Two folding propeller blades turn on aluminium posts, 5.9 mm across and 34 mm apart, and this piece ties the posts' free ends together. Its datum is the top of the 12 mm washers that lie on the blade roots; the posts stand 0.8 mm above it and are tapped M3 for button-head screws, 5.7 mm across the head. At full speed up to 330 N of each blade's pull reaches the post's end. Midway between the posts, and 12 mm apart on the same line, are two more M3 button-head screws that hold the propeller to its motor. They must go in and out with this piece in place. It spins at 7,000 rpm in salt spray. We need 1,200 a year.

A light strap that stays fitted while the propeller is changed is what this calls for. I mill it from 6061, 2 mm thick, and anodise it.

Underneath, each end has a 6 mm recess, 0.8 mm deep, that fits over the post. The pull passes through that rim, and the screw only holds the strap down. A slot of 18.5 x 6.5 mm through the middle admits both motor screws, whose heads together span 17.7 mm.

The slot sets the width. The strap is 14 mm across the waist, and where the slot's straight sides end two strips of 3.2 x 2 mm remain, so 330 N makes 330 / 13 = 25 MPa. The ends narrow to 11 mm. Round each screw a 9.8 mm boss rises to 3.4 mm, with a 6.2 mm counterbore that sinks most of the head.

The model, in build123d:

```python
"""Hub yoke. It sits over the posts' ends and ties them together. The hub's screws go in through its slot."""

import math
from build123d import *

CLEAR = {2.5: 2.9, 3: 3.4}
BLADE_PIVOT = 17
HUB_END_R = 5.5
YOKE_T, YOKE_WAIST, YOKE_SLOT = 2, 7, (18.5, 6.5)
YOKE_BOSS, YOKE_BOSS_R, YOKE_SEAT_D = 3.4, 4.9, 6.2
YOKE_PILOT_D = 6
YOKE_PILOT = 0.8
UP = (Align.CENTER, Align.CENTER, Align.MIN)
BLADE_PIVOTS = [(BLADE_PIVOT, 0), (-BLADE_PIVOT, 0)]


def hub_outline(waist):
    """A round middle, and straight flanks out to the two pivots."""
    lean = math.asin((waist - HUB_END_R) / BLADE_PIVOT)
    long, wide = waist / math.sin(lean), waist / math.cos(lean)
    with BuildSketch() as outline:
        Polygon((long, 0), (0, wide), (-long, 0), (0, -wide), align=None)
        fillet([v for v in outline.vertices() if abs(v.Y) < 0.01], HUB_END_R)
        fillet([v for v in outline.vertices() if abs(v.X) < 0.01], waist)
    return outline.sketch


with BuildPart() as yoke:
    extrude(hub_outline(YOKE_WAIST), YOKE_T)
    with Locations(*BLADE_PIVOTS):
        Cylinder(YOKE_BOSS_R, YOKE_BOSS, align=UP)
        Hole(YOKE_PILOT_D / 2, YOKE_PILOT)
    with Locations(*[(x, y, YOKE_BOSS) for x, y in BLADE_PIVOTS]):
        CounterBoreHole(CLEAR[3] / 2, YOKE_SEAT_D / 2, YOKE_BOSS - YOKE_T)
    with BuildSketch():
        SlotOverall(*YOKE_SLOT)
    extrude(amount=YOKE_T, mode=Mode.SUBTRACT)

result = yoke.part
```
